- Joins a gripper finger to the two links that swing it.
- The finger is a pair of flat bars, 10 mm thick and 40 mm apart inside, each with a Ø8 hole. The pin also keeps the bars at that distance.
- Next to each bar one link turns on the pin. Its bronze sleeve has a 10 mm bore and is 6.6 mm long, and must not wander toward the middle.
- Each link pushes with up to 1.1 kN, square to the pin.
- The links turn slowly through less than a right angle. The finger must come apart with a hex key.
- Two a year, one for each finger.

One turned piece of C45 does three jobs by its steps. The middle is Ø14 and 26 mm long, and its shoulders keep the links outward. Beside it, a Ø9.95 neck at either end runs in the link's sleeve. Each neck is 7 mm long, so the sleeve has 0.4 mm of end play and is never pinched.

The necks end in shoulders 40 mm apart, which space the bars. From there Ø8 spigots enter the holes. They are 9.5 mm long in a 10 mm bar, so a flanged M5 screw in the pin's end clamps the bar and not the spigot.

The weakest section is the spigot at its shoulder, hollow for the M5 thread. Taking the bar's support at its middle, 1.1 kN × 5 mm gives 5.5 N·m on 42 mm³, or about 130 MPa. C45 bears that unhardened, and its turned neck is a good partner for bronze at this slow swing.

The part in FreeCAD (millimetres):

```python
"""Link pin. Stands between a finger's two bars, with a link on each neck."""

import FreeCAD as App
import Part
from FreeCAD import Vector

PITCH = {3: 0.5, 4: 0.7, 5: 0.8, 6: 1, 8: 1.25, 10: 1.5, 12: 1.75, 16: 2}
RUN = 0.05
FINGER_GAP = 40
FINGER_T = 10
FINGER_HOLE = 8
LINK_W = 14
LINK_PIN_D = 10
SLIDER_W = 26


def half_section(*points):
    """Half of a round piece's section, from corners (diameter, z) or (diameter, z, chamfer)."""
    spots, out = [Vector(p[0] / 2, 0, p[1]) for p in points], []
    for k, (p, here) in enumerate(zip(points, spots)):
        beside = (spots[k - 1], spots[(k + 1) % len(spots)])
        out += [here + (other - here).normalize() * p[2] for other in beside] if len(p) > 2 else [here]
    return Part.Face(Part.makePolygon(out + out[:1]))


def revolved(section):
    """A round piece about the z axis, from half of its section."""
    return section.revolve(Vector(0, 0, 0), Vector(0, 0, 1), 360)


def tapped_hole(d, depth):
    """A tapped hole down from the origin, with its drilled core and point."""
    core, drilled = d - PITCH[d], depth + 2 * PITCH[d]
    return revolved(half_section((0, 0), (d, 0), (d, -depth), (core, -depth), (core, -drilled), (0, -drilled - 0.3 * core)))


def spigot(z, way):
    """The end of a pin, from its shoulder at z; it stops short of the finger bar's outer face, so that its screw clamps the bar."""
    d, end = FINGER_HOLE - 0.02, z + way * (FINGER_T - 0.5)
    return [(d, z), (d, end, 0.3), (0, end)][::way]


neck, body, half = LINK_PIN_D - RUN, SLIDER_W / 2, FINGER_GAP / 2
part = revolved(half_section(*spigot(-half, -1), (neck, -half), (neck, -body), (LINK_W, -body, 0.3), (LINK_W, body, 0.3), (neck, body), (neck, half), *spigot(half, 1)))
hole = tapped_hole(5, 13).translated(Vector(0, 0, half + FINGER_T - 0.5))
part = part.cut(hole).cut(hole.rotated(Vector(0, 0, 0), Vector(1, 0, 0), 180))

result = part
Part.show(result)
```
